This is the floor of a quadcopter's equipment bay. It hangs from the frame rails and carries 90 N of tray, packs and payload, about double in a hard climb. Origin at the bay's centre, x aft, y sideways, in mm.

- Six rail clamps, 20 mm in x and 49 mm in y, at x 0 and ±110.5, y ±66; each has four M3 at ±5.75, ±21.3.
- Tray hangers, M3: x -83, -57, 54.5 and 80.5, y ±85.
- Side panels at y ±92, 24 mm tabs at x ±35 and ±85; end panels at x ±122.5, tabs at y ±28.5. All are 2 mm thick.
- Power board, M3: x -25, 52.5 and 89, y ±35. Radio, M3: x -94 and -40, y ±20.
- Two pack sockets at x 103, y ±24: boss 11 x 22, M3 at ±14.5 in y.
- Antenna jacks, 6.35 mm, at x ±97, y ±106; the rear pair is spare.

It works outdoors. We need 100 a year.

Everything here mounts on one plane, so a flat plate does the job. I rout it from 2 mm phenolic laminate: it insulates under the power board, and 100 a year need no tool.

The main outline is 254 x 190 mm. That leaves 3.4 mm of plate outside the end panels' slots. The antennas stand further out than that, so only they get ears, with 6 mm tip radii and 15 mm fillets at the root. This saves widening the whole deck.

 The outermost hanger screws are 17.5 and 20 mm from the nearest clamp's edge, so the thin plate bends little there. The inner ones are about 44 mm away, and there it gives more.

Slots are 2.2 mm wide for the 2 mm tabs and have round ends, as the cutter leaves them. M3 holes are 3.2 mm. The socket windows are 0.4 mm larger than their bosses, and the jack holes are 6.5 mm.

The part in CadQuery (millimetres):

```python
"""Lower deck. The bay's centre is at x = 15 here, and the underside at z = 0."""

import math
import cadquery as cq

RAIL_Y = 66
CLEAR = {2: 2.3, 2.5: 2.7, 3: 3.2, 4: 4.3, 5: 5.3, 6: 6.4}
RAIL_WINDOWS = (45, 90)
PLATE = 2
TAB_PLAY = 0.2
BODY_X = 15
DECK_LENGTH = 254
DECK_WIDTH = 190
DECK_CORNER = 2
CLAMP_PITCH = 110.5
CLAMP_SCREW_X, CLAMP_SCREW_Y = 5.75, 21.3
CLAMP_XS = [BODY_X + k * CLAMP_PITCH for k in (-1, 0, 1)]
PANEL_Y, PANEL_TABS, TAB = 92, (-85, -35, 35, 85), 24
BULKHEAD_X = 122.5
BULKHEAD_TAB_Y = 28.5
EAR_X, EAR_Y, EAR_TIP_R, EAR_FOOT, SMA_HOLE = 97, 106, 6, 30, 6.5
HANGER_XS = (-55, 82.5)
HANGER_Y = 85
HANGER_WIDTH = 34
HANGER_POST = 8
POWER_X = 47
POWER_HOLES = (114, 70)
PACK_PAD_X = sum(RAIL_WINDOWS) / 2
RADIO_X = -52
RADIO_HOLES = (54, 40)
SOCKET_X, SOCKET_Y, SOCKET_BOSS, SOCKET_SCREWS = 118, 24, (11, 22, 6), 29  # right-angle XT90 panel socket; the boss stands up through the deck


def grid_of(size, x=0, y=0):
    return [(x + i * size[0] / 2, y + j * size[1] / 2) for i in (-1, 1) for j in (-1, 1)]


def corner_near(x, y):
    return cq.selectors.NearestToPointSelector((x, y, PLATE / 2))


def holes(body, places, d=CLEAR[3]):
    return body.pushPoints(places).circle(d / 2).cutThruAll()


def slots(body, places, width, angle=0):
    """Routed slots that take tabs of that width."""
    height = PLATE + TAB_PLAY
    return body.pushPoints(places).slot2D(width - 2 * TAB_PLAY + height, height, angle).cutThruAll()


CLAMP_HOLES = grid_of((2 * CLAMP_SCREW_X, 2 * CLAMP_SCREW_Y))
CLAMP_PLACES = [(x, side * RAIL_Y) for x in CLAMP_XS for side in (-1, 1)]
CLAMP_SCREWS = [(x + dx, y + dy) for x, y in CLAMP_PLACES for dx, dy in CLAMP_HOLES]
HANGER_POST_X = (HANGER_WIDTH - HANGER_POST) / 2
HANGER_TOPS = [(x + end * HANGER_POST_X, side * HANGER_Y) for x in HANGER_XS for side in (-1, 1) for end in (-1, 1)]
POWER_SCREWS = grid_of(POWER_HOLES, POWER_X) + [(PACK_PAD_X, side * POWER_HOLES[1] / 2) for side in (-1, 1)]
RADIO_SCREWS = grid_of(RADIO_HOLES, RADIO_X)
SOCKETS = [(SOCKET_X, -SOCKET_Y), (SOCKET_X, SOCKET_Y)]
SOCKET_FIXINGS = [(x, y + end * SOCKET_SCREWS / 2) for x, y in SOCKETS for end in (-1, 1)]


def deck_joints(body):
    body = holes(body, CLAMP_SCREWS)
    body = slots(body, [(BODY_X + x, side * PANEL_Y) for x in PANEL_TABS for side in (-1, 1)], TAB)
    return slots(body, grid_of((2 * BULKHEAD_X, 2 * BULKHEAD_TAB_Y), BODY_X), TAB, 90)


ears = grid_of((2 * EAR_X, 2 * EAR_Y), BODY_X)
deck = (
    cq.Workplane("XY")
    .box(DECK_LENGTH, DECK_WIDTH, PLATE, centered=(True, True, False))
    .edges("|Z")
    .fillet(DECK_CORNER)
    .translate((BODY_X, 0, 0))
)
for x, y in ears:
    root, tip = math.copysign(DECK_WIDTH / 2, y), y + math.copysign(EAR_TIP_R * math.sqrt(2), y)
    left, right = x - abs(tip - root), x + abs(tip - root)
    ear = cq.Workplane("XY").polyline([(left, root), (right, root), (x, tip)]).close().extrude(PLATE)
    deck = deck.union(ear)
    deck = deck.edges(corner_near(x, tip)).fillet(EAR_TIP_R)
    deck = deck.edges(corner_near(left, root) + corner_near(right, root)).fillet(EAR_FOOT / 2)

deck = deck_joints(deck)
deck = holes(deck, ears, SMA_HOLE)
deck = holes(deck, HANGER_TOPS + POWER_SCREWS + RADIO_SCREWS + SOCKET_FIXINGS)

bosses = (
    cq.Workplane("XY")
    .pushPoints(SOCKETS)
    .rect(SOCKET_BOSS[0] + 0.4, SOCKET_BOSS[1] + 0.4)
    .extrude(PLATE)
    .edges("|Z")
    .fillet(2)
)
result = deck.cut(bosses)
```
